Fingers turn this part to feed a depth micrometer, and its edge and marks give the reading. Measure heights from the lower edge.

- It passes over a fixed graduated sleeve, 14.8 mm in diameter.
- A fixed nut inside, 14 mm across, has its top at 41.0 mm when the gauge reads 25 mm. Meeting it must end the travel 0.5 mm later.
- Spindle: cone 7.8 mm diameter at 42.0 mm, narrowing 1:5 to 6.6 mm at 48.0 mm. The thimble turns with it, but can be released and reset at any angle.
- A clamping flange, 8.8 mm across, bears down on it at 48.5 mm.
- One turn is 0.5 mm, to be read to 0.01 mm close against the sleeve.
- Oily hands must be able to grip it.
- 3,000 are needed each year.

Half a millimetre a turn, read to 0.01 mm, means 50 divisions. The lower edge is 15.9 mm across, which spaces them 1.0 mm apart. From there a bevel 5.8 mm long rises to 17.4 mm and brings the ticks close to the sleeve's scale. Every fifth tick is longer. By themselves the ten long ticks are all alike and none shows zero, so a reading could be wrong by 0.05 mm or more. The plain band above the bevel therefore has figures 2 mm high engraved over the long ticks, as deep as the ticks at 0.14 mm: 0, 5, 10 and so on to 45, rising anticlockwise as seen from the cap end.

The 15.1 mm bore clears the sleeve by 0.15 mm at each side and leaves a wall of 1.15 mm above the bevel, and 1.01 mm under the figures. It ends at 41.5 mm, where the cap meets the nut 0.5 mm past full reading.

The cap's conical hole runs from 7.9 to 6.5 mm over 7 mm. It overhangs the spindle's cone by 0.5 mm at both ends, so the flange always pulls it tight.

Material is 11SMnPb30, turned and satin chromed. A diamond knurl 18.2 mm across and 21.6 mm long is rolled while the piece is solid, as a thin wall would give way. Cone and edge are ground in one holding, to keep the edge true to the spindle.

CAD program (FreeCAD, mm):

```python
"""Thimble."""

from math import atan, ceil, cos, degrees, pi, radians, sin, tan

import FreeCAD as App
import Part
from FreeCAD import Vector

DIVISIONS = 50
EDGE = 0.3
KNURL_LAND, KNURL_HELIX, KNURL_VEE = 0.4, 30, 140  # the vee is measured along the axis
TICK_DEPTH, TICK_VEE, LONG_EVERY = 0.14, 60, 5
TICK_W = 2 * TICK_DEPTH * tan(radians(TICK_VEE / 2))
THIMBLE_L = 48.5
THIMBLE_D = 17.4
BEVEL_D, BEVEL_L, SHORT_TICK, LONG_TICK = 15.9, 5.8, 3.2, 5.2
GRIP_D, GRIP_FROM, GRIP_TO, GRIP_TEETH, THIMBLE_TOP_D = 18.2, 26, 47.6, 48, 14
SKIRT_D, CAP_T = 15.1, 7
BEVEL_ANGLE = degrees(atan((THIMBLE_D - BEVEL_D) / 2 / BEVEL_L))
CONE_D = 7.9
CONE_TAPER = 1 / 5

# Figures over the long ticks; FIGURE_Z is their middle, DIGIT_ANGLE the degrees between two digits
FIGURE_H, FIGURE_LINE, FIGURE_Z, DIGIT_ANGLE = 2, 0.2, 7.5, 10
# Each line of a digit runs from (across, up) to (across, up), in quarters of the height
FOOT, WAIST, HEAD, RIGHT = (-1, -2, 1, -2), (-1, 0, 1, 0), (-1, 2, 1, 2), (1, -2, 1, 2)
DIGITS = {
    "0": [FOOT, RIGHT, HEAD, (-1, -2, -1, 2)],
    "1": [(0, -2, 0, 2)],
    "2": [FOOT, (-1, -2, -1, 0), WAIST, (1, 0, 1, 2), HEAD],
    "3": [RIGHT, FOOT, WAIST, HEAD],
    "4": [RIGHT, WAIST, (-1, 0, -1, 2)],
    "5": [FOOT, (1, -2, 1, 0), WAIST, (-1, 0, -1, 2), HEAD],
}

ORIGIN, Y_AXIS, Z_AXIS = Vector(0, 0, 0), Vector(0, 1, 0), Vector(0, 0, 1)


def polygon_face(points):
    """A flat face with straight sides between the points."""
    return Part.Face(Part.makePolygon([*points, points[0]]))


def turned(*points):
    """A turned piece, from the (diameter, height) points of half its section."""
    section = polygon_face([Vector(d / 2, 0, z) for d, z in points])
    return section.revolve(ORIGIN, Z_AXIS, 360)


def knurl_sizes(d, teeth):
    """Distance between rows of diamonds, and depth of the grooves."""
    rise = pi * d / teeth / 2 / tan(radians(KNURL_HELIX))
    return rise, rise / tan(radians(KNURL_VEE / 2))


def knurl(d, z0, z1, teeth):
    """A raised band of diamond knurl, chamfered at both ends; its grooves cross at height 0."""
    rise, depth = knurl_sizes(d, teeth)
    rows, columns = range(ceil(z0 / rise) - 2, ceil(z1 / rise) + 2), range(2 * teeth)

    def corner(i, j):
        r = d / 2 if (i + j) % 2 else d / 2 - depth
        return Vector(r * cos(pi * i / teeth), r * sin(pi * i / teeth), j * rise)

    outlines = [[corner(i, j) for i in columns] for j in (rows[0], rows[-1])]
    for j in rows[:-1]:
        for i in columns:
            low, high = (i + 1, i) if (i + j) % 2 else (i, i + 1)
            groove = [corner(low, j), corner(high, j + 1)]
            outlines += [[*groove, corner(high, j)], [*groove, corner(low, j + 1)]]
    diamonds = Part.Solid(Part.Shell([polygon_face(o) for o in outlines]))

    core, land = d - 2 * KNURL_LAND, KNURL_LAND
    band = turned((core, z0), (d + 2 * land, z0 + 2 * land), (d + 2 * land, z1 - 2 * land), (core, z1))
    return band.common(diamonds)


def tick(length):
    """An engraved line that runs up the bevel from just below its edge."""
    section = polygon_face([
        Vector(-TICK_DEPTH, 0, -EDGE),
        Vector(TICK_DEPTH, -TICK_W, -EDGE),
        Vector(TICK_DEPTH, TICK_W, -EDGE),
    ])
    line = section.extrude(Vector(0, 0, length + EDGE))
    return line.rotated(ORIGIN, Y_AXIS, BEVEL_ANGLE).translated(Vector(BEVEL_D / 2, 0, 0))


def digit(character):
    """An engraved digit, upright on the plain band above the bevel."""
    unit = (FIGURE_H - FIGURE_LINE) / 4
    lines = [
        Part.makeBox(
            2 * TICK_DEPTH,
            (y1 - y0) * unit + FIGURE_LINE,
            (z1 - z0) * unit + FIGURE_LINE,
            Vector(
                THIMBLE_D / 2 - TICK_DEPTH,
                y0 * unit - FIGURE_LINE / 2,
                FIGURE_Z + z0 * unit - FIGURE_LINE / 2,
            ),
        )
        for y0, z0, y1, z1 in DIGITS[character]
    ]
    shape = lines[0]
    for line in lines[1:]:
        shape = shape.fuse(line)
    return shape.removeSplitter()


cap_z = THIMBLE_L - CAP_T
thimble = turned(
    (SKIRT_D, 0), (BEVEL_D, 0), (THIMBLE_D, BEVEL_L), (THIMBLE_D, GRIP_TO), (THIMBLE_TOP_D, THIMBLE_L),
    (CONE_D - CONE_TAPER * CAP_T, THIMBLE_L), (CONE_D, cap_z), (SKIRT_D, cap_z))

short, long = tick(SHORT_TICK), tick(LONG_TICK)
ticks = []
for k in range(DIVISIONS):
    line = short if k % LONG_EVERY else long
    ticks.append(line.rotated(ORIGIN, Z_AXIS, 90 + k * 360 / DIVISIONS))

# The figures rise anticlockwise, as seen from the cap end
figures = []
for k in range(0, DIVISIONS, LONG_EVERY):
    for i, character in enumerate(str(k)):
        angle = 90 + k * 360 / DIVISIONS + (i - (len(str(k)) - 1) / 2) * DIGIT_ANGLE
        figures.append(digit(character).rotated(ORIGIN, Z_AXIS, angle))

result = thimble.cut(ticks).cut(figures).fuse(knurl(GRIP_D, GRIP_FROM, GRIP_TO, GRIP_TEETH))
Part.show(result)
```
